Operators must watch their work enter a laminator's hot rollers without being able to put fingers in. With z from the feed table's top and y backward from a line 85 behind its front edge (mm), the upper roller is 49 across at y 162, z 27.5, runs at 149 °C and rises 9; boards pass with their upper face at z 9.6, and the opening below the guard may be 12 at most. Side plates 728 apart carry 5 mm pins, 11 long, at y/z 114.3/34, 122.7/20, 131.1/71.7 and 154.1/78.7; the guard rests on these and lifts off by hand for threading film. It may warm by 50 °C; 2,000 a year.

The guard must be clear, tough and warm-proof, so it is polycarbonate, cut from 3 mm sheet and bent hot along one line. One bend needs no mould, and it stiffens the long span.

The upright leg drops between the first two pins, whose faces are 3.4 mm apart, and stands about 17 mm in front of the roller. Its lower edge is at z 10.5. That clears the thickest board by 0.9 mm and keeps the opening under 12 mm.

At z 72 the sheet turns back into a roof, 61 mm long and rising at 17°. The roof lies on the other two pins, which carry the weight, and covers most of the roller from above.

The length is 725 mm, 3 mm less than the room between the plates. A 50 °C rise adds 725 × 65 × 10⁻⁶ × 50 = 2.4 mm, so the guard still lifts out when warm.

The model, in CadQuery:

```python
"""Heat guard. x = 0 is midway between the side plates, y is as in the brief, and z = 0 is 176 mm below the feed table's top."""

import math
import cadquery as cq

GUARD_L, GUARD_T, GUARD_KNEE, GUARD_LOW, GUARD_ROOF, GUARD_RISE = 725, 3, (118.5, 248), 186.5, 61, 17  # its lower edge clears a 1/4 inch board that lies on the lower rollers
ROOF = cq.Vector(math.cos(math.radians(GUARD_RISE)), math.sin(math.radians(GUARD_RISE)))

# Sharp corners of the section, half a sheet to each side of its middle
knee = cq.Vector(*GUARD_KNEE)
miter = cq.Vector(-1, math.tan(math.radians(45 - GUARD_RISE / 2))) * (GUARD_T / 2)
outer, inner = knee + miter, knee - miter
eave = knee + ROOF * GUARD_ROOF
skin = cq.Vector(-ROOF.y, ROOF.x) * (GUARD_T / 2)

guard = (
    cq.Workplane("YZ")
    .polyline([
        (GUARD_KNEE[0] - GUARD_T / 2, GUARD_LOW),
        outer,
        eave + skin,
        eave - skin,
        inner,
        (GUARD_KNEE[0] + GUARD_T / 2, GUARD_LOW),
    ])
    .close()
    .extrude(GUARD_L / 2, both=True)
)

# The bend, to an inner radius of the sheet's thickness
guard = (
    guard
    .edges(cq.selectors.NearestToPointSelector((0, outer.x, outer.y)))
    .fillet(2 * GUARD_T)
    .edges(cq.selectors.NearestToPointSelector((0, inner.x, inner.y)))
    .fillet(GUARD_T)
)

result = guard
```
